Two upright sheet rails, 3.04 mm thick, run the length of a competition robot's chassis. Please design the tie that holds them parallel across the open middle. Each robot has two ties, and we build one robot a year.

Taking one rail's inner face as datum, the other rail's inner face is 462.6 mm away. Each rail has a 6.8 mm hole on the tie's axis, for a 1/4-20 screw 15.9 mm long put in from the wheel side. A student tightens both screws with one key and must be able to hold the tie with a spanner.

The worst steady load is a sideways shove from another 68 kg robot. Its tyres grip with about its own weight, so take 670 N along one tie. The place is dry and indoors.

The tie is a strut with a thread in each end, and it needs flats for a spanner. Hex bar has them already, so I saw 12.7 mm 6061-T6 hex to length and only face, drill and tap the ends on the lathe. The faced length of 462.6 mm sets the distance between the rails.

As a pin-ended column the bar buckles at about π² × 69,000 × 1,564 / 462.6² = 5.0 kN, over seven times the 670 N shove.

The screw passes 3.04 mm of rail and enters 12.8 mm, two thread diameters, which suits a thread in aluminium. I tap 18 mm deep and drill to 20.5, so the screw never bottoms before it clamps.

The model, in CadQuery:

```python
"""Cross tie."""

import math

import cadquery as cq

IN = 25.4
THREADS = {
    "M3": (3, 0.5, 5.5, 2.5, 5.5, 4),
    "M4": (4, 0.7, 7, 3, 7, 5),
    "#10-32": (0.19 * IN, IN / 32, 5 / 16 * IN, 5 / 32 * IN, 3 / 8 * IN, 6),
    "1/4-20": (IN / 4, IN / 20, 3 / 8 * IN, 3 / 16 * IN, 7 / 16 * IN, 8),
    "3/8-16": (3 / 8 * IN, IN / 16, 9 / 16 * IN, 5 / 16 * IN, 9 / 16 * IN, 11.5),
}
SHEET = 3.04
HOLE_IN = 16.5  # first row of flange holes, from the web's outer face
COLUMN_X = [(k + 0.5) * IN / 2 for k in range(-27, 27)]  # flange holes of the end rails
OUTER_HOLE_X = COLUMN_X[-1]
OUTER_X = OUTER_HOLE_X - HOLE_IN  # the outer rail's face toward the wheels
BAY = 85.7  # wheel bay, the length of a standoff
INNER_X = OUTER_X - BAY  # the inner rail's face toward the wheels
GEAR_X = INNER_X - SHEET  # its face toward the gearbox
STANDOFF_HEX, STANDOFF_TAP, STANDOFF_CORE, STANDOFF_DRILLED = IN / 2, 18, 5.1, 20.5

length = 2 * GEAR_X

bar = (
    cq.Workplane("XY")
    .polygon(6, STANDOFF_HEX / math.cos(math.radians(30)))
    .extrude(length)
)
for end in (">Z", "<Z"):
    bar = (
        bar.faces(end)
        .workplane(origin=(0, 0, 0))
        .hole(THREADS["1/4-20"][0], STANDOFF_TAP)
        .faces(end)
        .workplane(origin=(0, 0, 0))
        .hole(STANDOFF_CORE, STANDOFF_DRILLED)
    )

result = bar
```
